We need the plate that holds down the outer ring of a rotary table's main bearing.

The ring is 65 mm outside, with its seal inside 56 mm. It lies in a housing whose top face is the datum. Around the ring is a recess 82.5 mm across and 3.15 mm deep, and the ring stands 0.15 mm above the recess's floor. Eight M3 threads, 6 mm deep, lie in that floor on a 36 mm radius, the first at 22.5°.

A 46 mm flange turns in the middle. The table's underside turns 0.5 mm above the housing's top, so nothing may stand up.

The table can be lifted with 200 N or, separately, tilted with 12 Nm. Indoors, light dust. 300 a year.

The plate has to press on the ring and not on the recess's floor, and end flush with the housing. A 3 mm thickness on a ring 0.15 mm proud in a 3.15 mm recess does both.

It is a laser-cut S235 disc, drilled and countersunk, then zinc-plated. The outside is 82 mm, leaving 0.25 mm all round. The 58 mm bore covers 3.5 mm of the ring's face, stays off the seal and clears the turning flange by 6 mm.

Countersunk M3 heads keep the top flat. Their 6.72 mm sinks are 1.66 mm deep, so 1.34 mm of straight hole remains below.

Lifting puts 200 / 8 = 25 N on each screw. Tilting puts at most 2 x 12 Nm / (8 x 36 mm) = 83 N on one, which is little for an M3.

CAD program (build123d, mm):

```python
"""Retainer. The outer face is z = 0."""

from math import cos, radians, sin
from build123d import *

def hole_circle(radius, count, start):
    angles = [radians(start + 360 * k / count) for k in range(count)]
    return [(radius * cos(a), radius * sin(a)) for a in angles]


DOWN = (Align.CENTER, Align.CENTER, Align.MAX)
CHAMBER_D = 58
M3_CLEAR = 3.4
M3_SINK_D = 6.72
RETAINER_D = 82
RETAINER_T = 3
RETAINER_SCREWS = hole_circle(36, 8, 22.5)

with BuildPart() as retainer:
    Cylinder(RETAINER_D / 2, RETAINER_T, align=DOWN)
    Hole(CHAMBER_D / 2)
    with Locations(*RETAINER_SCREWS):
        CounterSinkHole(M3_CLEAR / 2, M3_SINK_D / 2, counter_sink_angle=90)

result = retainer.part
```
